The workshop fits this piece between two leaf springs to make a prosthetic heel firmer, and takes it out to make it softer. No tools, and the leaves stay in place. Datum: middle of a small retainer's bonded face, on the upper leaf's underside; x forward, z up.
- Gap between the leaves: 14.2 mm at x = −2, 13.1 mm at x = 0, 2.2 mm at x = 30. The lower leaf is about 43 mm wide at the back, wider in front, and curves away at 115 mm radius.
- Retainer: 30 mm wide. Its foot, up to 1.5 mm thick, runs from x = −3.5 to 3.5. A web from x = −3.5 to −0.9 carries a tongue that points forward to x = 1.8, between z = −2.8 and about −4.
- At each step 1,472 N lifts the lower leaf's end, at x = −38 mm.
- It must not creep out sideways.
- Outdoors. 2,000 a year.

It has to yield a little at every step and recover, so it is moulded in polyurethane elastomer. It fills the gap from about x = −3 to 30.5 mm, where it is still 2 mm thick, with 0.05 mm of play over the lower leaf. The heel leaf then bends mainly behind the wedge, over about 40 mm, which is what makes it firmer.

The recess for the retainer runs right across the width, with 0.1 mm of play except under the tongue, where the two touch. The wedge can therefore slide in from the side without spreading the leaves. At each end of the retainer a lip, 0.5 mm high with a 2 mm ramp, snaps past and keeps the wedge centred.

It is 38 mm wide at the back and 36 at the tip, inside the lower leaf's edges. That taper is its draft, as it leaves the mould along its length. The back is hollowed by about 0.4 mm below the recess, and the outer edges are rounded to 0.8 mm.

CAD program (FreeCAD, mm):

```python
"""Heel wedge."""

import math
import FreeCAD as App
import Part
from FreeCAD import Vector

LEAF_GAP = 0.5
ATTACHMENT_T = 6
MIDFOOT_L = 70.5
ANKLE_BEND_R, ANKLE_BEND = 100, 9.5  # the last bend of the upper leaf's course, LEAF_GAP / 2 off its top face
HEEL_FLAT, HEEL_R = 22, 115
SCREW_FROM_END = 14
POCKET_PLAY = 0.1
RETAINER_AT = 7.3  # degrees into the last bend of the ankle run
RETAINER_HOOK = [(-3.5, 0), (3.5, 0), (3.5, -0.9), (-0.9, -1.5), (-0.9, -2.8), (1.8, -2.8), (1.8, -3.9), (-3.5, -4.7)]
RETAINER_W, WEDGE_W = 30, 38
DETENT_H, DETENT_W, DETENT_RAMP = 0.5, 0.5, 2  # the wedge slides along the hook from the side, and a ramped lip snaps past each end of it
WEDGE_BACK = [(-5.4, 0.3), (-2.6, -6.2), (-1.5, -14.3)]
WEDGE_TIP, WEDGE_EDGE_R = 30.5, 0.8
DRAFT = 1.5


def pos(x, z=0):
    """A shift in the side view."""
    return App.Placement(Vector(x, 0, z), App.Rotation())


def along_bend(turn):
    """The station on the upper leaf's underside, turn degrees past the retainer: x along the leaf, z up from it."""
    radius = ANKLE_BEND_R + LEAF_GAP / 2 + ATTACHMENT_T
    return pos(0, radius) * App.Placement(Vector(), App.Rotation(Vector(0, -1, 0), turn)) * pos(0, -radius)


def polygon(points):
    """A face inside 3D points."""
    return Part.Face(Part.makePolygon([*points, points[0]]))


def across(side, width):
    """A side outline drawn out across the foot."""
    return side.translated(Vector(0, width / 2, 0)).extrude(Vector(0, -width, 0))


BEND_START = along_bend(-RETAINER_AT)
BEND_END = along_bend(ANKLE_BEND - RETAINER_AT)
MIDFOOT = BEND_END * pos(MIDFOOT_L - SCREW_FROM_END)


def attachment_side():
    """The upper leaf from its last bend to the midfoot screw, filled in above."""
    under = Part.Arc(BEND_START.Base, Vector(0, 0, 0), BEND_END.Base).toShape()
    rest = Part.makePolygon([
        BEND_END.Base,
        MIDFOOT.Base,
        (MIDFOOT * pos(0, ATTACHMENT_T)).Base,
        (BEND_START * pos(0, ATTACHMENT_T)).Base,
        BEND_START.Base,
    ])
    return Part.Face(Part.Wire([under, *rest.Edges]))


def heel_side():
    """The full round whose top is the bent upper face of the lower leaf."""
    center = (MIDFOOT * pos(SCREW_FROM_END - HEEL_FLAT, POCKET_PLAY / 2 - HEEL_R)).Base
    return Part.Face(Part.Wire(Part.Circle(center, Vector(0, -1, 0), HEEL_R).toShape()))


def narrowing(width, length):
    """A plan that narrows by the draft along x from x = -6, drawn out both ways."""
    lean = (length + 6) * math.tan(math.radians(DRAFT))
    plan = [(-6, -width / 2), (length, lean - width / 2), (length, width / 2 - lean), (-6, width / 2)]
    return polygon([Vector(x, y, -30) for x, y in plan]).extrude(Vector(0, 0, 60))


def wedge_side():
    """The gap between attachment spring (the upper leaf) and heel spring (the lower leaf), from the wedge's hollow back to its tip."""
    top, waist, foot = [Vector(x, 0, z) for x, z in WEDGE_BACK]
    back = Part.Arc(top, waist, foot).toShape()
    rest = Part.makePolygon([foot, Vector(WEDGE_TIP, 0, foot.z), Vector(WEDGE_TIP, 0, 3), Vector(top.x, 0, 3), top])
    side = Part.Face(Part.Wire([back, *rest.Edges]))
    side = side.cut(attachment_side()).cut(heel_side())
    return max(side.Faces, key=lambda face: face.Area)


def wedge_recess():
    """The retainer's hook with play, right across the wedge and open to the rear, less the two lips that keep the wedge centred."""
    hook = [Vector(x + POCKET_PLAY, 0, z + up * POCKET_PLAY) for (x, z), up in zip(RETAINER_HOOK[2:-1], (-1, -1, 1, 1, 0))]
    floor = hook[-1]
    forward = floor - Vector(RETAINER_HOOK[-1][0], 0, RETAINER_HOOK[-1][1])
    forward.normalize()
    upward = forward.cross(Vector(0, 1, 0))
    back, inner = floor - forward * 10, RETAINER_W / 2 + POCKET_PLAY
    recess = across(polygon([Vector(back.x, 0, 2), Vector(hook[0].x, 0, 2), *hook, back]), 2 * WEDGE_W)

    lip = [(inner, 0), (inner + DETENT_H, DETENT_H), (inner + DETENT_H + DETENT_W, DETENT_H), (inner + DETENT_H + DETENT_W + DETENT_RAMP, 0)]
    profile = polygon([floor + forward * 0.5 + Vector(0, y, 0) + upward * h for y, h in lip])
    detent = profile.extrude(forward * -12)
    return recess.cut(detent).cut(detent.mirror(Vector(0, 0, 0), Vector(0, 1, 0)))


wedge = across(wedge_side(), 2 * WEDGE_W)
wedge = wedge.common(narrowing(WEDGE_W, WEDGE_TIP + 5)).Solids[0]
flanks = sorted(wedge.Faces, key=lambda face: face.CenterOfMass.y)
# all round each flank but for the hollow back
edges = [edge for flank in (flanks[0], flanks[-1]) for edge in sorted(flank.Edges, key=lambda e: e.CenterOfMass.x)[1:]]
wedge = wedge.makeFillet(WEDGE_EDGE_R, edges)
wedge = wedge.cut(wedge_recess())

result = wedge
Part.show(result)
```
